- Covers the toothed belt that drives a robot's shoulder, so that no hand can reach it.
- Datum: shoulder axis, on the steel belt case's top face; x to the rear.
- Pulleys: at x = 0 and 162.5, 51 mm across. The front one's screw ends at z = 41.8.
- Also under cover: cables entering at (0, 40) through a grommet up to y = 51, and a motor plate, 6 mm thick, reaching x = 192.5 and with its ears (177.5, ±44). It slides up to 2 mm further back to tighten the belt.
- Fastening points in the case: M4 threads at (−43.5, ±50.5), (82, ±61.5) and (183.5, ±51).
- Neighbours: a control box at x = 208; the elbow's cap turns round the axis at R123 and beyond.
- Load: a hand leaning on it. The belt does not touch it.
- Comes off for belt service, with a straight key from above.
- Indoor use, IP20; 200 a year.

The cover must follow a round front and a squarer rear and stay stiff under a hand. A sand casting in A356 with 4 mm walls, and 3.4 mm under the shallow field in its top, does this in one piece.

It is 47 mm high over the belt, so the room inside is 43 mm and clears the front pulley's screw by 1.2 mm. The front radius of 68 mm takes in the cable grommet, and the rear ends at x = 205, short of the control box.

The screws lie almost under the wall. A flange wide enough to bring them outside it would run into the box, so an 11 mm groove runs down the wall to each one and a straight key fits in it. The casting bulges inward behind each groove to keep its thickness.

The walls lean 3° to leave the mould. Only the 6 mm flange and a relief inside its rear are machined. A small round boss stands on top.

Without that relief, the lid would not fit over a motor plate that is pushed right back: the plate's ears would run almost 0.5 mm into the bulges at the two rear screws, and its rear edge would come within 0.2 mm of the raw wall. So the rear wall and those two bulges are milled back inside, from the flange's face to 6.5 mm up, along a line 1 mm outside the plate's rearmost place. This takes up to 1.5 mm off the bulges and leaves 2.7 mm of metal behind the foot of their grooves.

CAD program (CadQuery, mm):

```python
"""Belt lid."""

import math
import cadquery as cq

CLEAR = {3: 3.4, 4: 4.5, 5: 5.5, 6: 6.6, 8: 9, 10: 11}  # ISO 273 clearance holes
DRAFT, BLEND = 1.5, 2  # of sand castings: degrees, and the radius of inside corners
LID_R, LID_TAIL, LID_TAIL_R = 68, (165, 24), 34
LID_H, LID_WALL, LID_FLANGE, LID_FLANGE_T, LID_DRAFT, LID_EDGE = 47, 4, 6, 6, 3, 10
LID_SCREWS = [(x, s * y) for x, y in ((-43.5, 50.5), (82, 61.5), (183.5, 51)) for s in (-1, 1)]
LID_GROOVE, LID_BOSS_X, BOSS_D = 11, 144, 13
PLATE_CORNERS = [(188.5, 25, 6), (176.5, 41, 3)]  # of the motor plate's rear edge and ears, pushed right back: middle and radius
PLATE_ROOM, RELIEF_H = 1, 6.5  # round the plate, and over the case for its 6 mm


def polar(r, angle, centre=(0, 0)):
    return centre[0] + r * math.cos(math.radians(angle)), centre[1] + r * math.sin(math.radians(angle))


def band(z, *circles):
    """The outline of a band at height z, drawn taut round circles (x, y, radius) listed anticlockwise."""
    pairs = list(zip(circles, circles[1:] + circles[:1]))
    turns = [math.degrees(math.atan2(b[1] - a[1], b[0] - a[0]) - math.acos((a[2] - b[2]) / math.dist(a[:2], b[:2]))) for a, b in pairs]
    outline = cq.Workplane("XY", origin=(0, 0, z))
    for k, a in enumerate(circles):
        start, end = turns[k - 1], turns[k]
        first = polar(a[2], start, a)
        outline = outline.lineTo(*first) if k else outline.moveTo(*first)
        outline = outline.threePointArc(polar(a[2], start + (end - start) % 360 / 2, a), polar(a[2], end, a))
    return outline.close().val()


def lid_plan(grow, z):
    x, y = LID_TAIL
    return band(z, (0, 0, LID_R + grow), (x, -y, LID_TAIL_R + grow), (x, y, LID_TAIL_R + grow))


def drafted(grow, z0, z1, angle):
    """A body from z0 to z1 whose plan draws in by the draft on the way."""
    drawn_in = abs(z1 - z0) * math.tan(math.radians(angle))
    return cq.Workplane(obj=cq.Solid.makeLoft([lid_plan(grow, z0), lid_plan(grow - drawn_in, z1)], True))


def boss(d, z0, z1, at):
    """A cast boss or cored hole, d across at z1 and wider by the draft toward z0."""
    height = abs(z1 - z0)
    cone = cq.Solid.makeCone(
        d / 2 + height * math.tan(math.radians(DRAFT)),
        d / 2,
        height,
        cq.Vector(0, 0, 0),
        cq.Vector(0, 0, 1 if z1 > z0 else -1),
    )
    return cq.Workplane("XY", origin=(0, 0, z0)).pushPoints(at).eachpoint(lambda loc: cone.moved(loc), True)


def blend(part, floor, r):
    """Rounds the inside corners where walls stand within the level face that the selector floor picks."""
    walls = part.faces("|Z").faces(floor).val().innerWires()
    return part.newObject(walls).edges().fillet(r)


# the room inside, which leaves a wall round each screw's groove
room = drafted(-LID_WALL, 0, LID_H - LID_WALL, LID_DRAFT).faces(">Z").edges().fillet(LID_EDGE - LID_WALL)
room = room.cut(boss(LID_GROOVE + 2 * LID_WALL, LID_H, 0, LID_SCREWS))

# the body with its flange, and a groove down its wall to each screw
body = drafted(0, 0, LID_H, LID_DRAFT).faces(">Z").edges().fillet(LID_EDGE)
body = body.union(drafted(LID_FLANGE, 0, LID_FLANGE_T, 2))
body = blend(body, ">Z[-2]", BLEND)
body = body.cut(boss(LID_GROOVE, LID_H + 1, LID_FLANGE_T, LID_SCREWS))

body = body.cut(drafted(-20, LID_H, LID_H - 0.6, 45))  # the shallow field in the top
body = body.union(boss(BOSS_D, LID_H - 2, LID_H + 10, [(LID_BOSS_X, 0)]))
body = blend(body, ">Z[-3]", BLEND)

lid = body.cut(room)
lid = lid.cut(cq.Workplane("XY").pushPoints(LID_SCREWS).circle(CLEAR[4] / 2).extrude(LID_FLANGE_T))
for x, y, r in PLATE_CORNERS:  # the relief, milled from the flange's face
    lid = lid.cut(
        cq.Workplane("XY")
        .center(x, 0)
        .slot2D(2 * (y + r + PLATE_ROOM), 2 * (r + PLATE_ROOM), 90)
        .extrude(RELIEF_H)
    )

result = lid
```
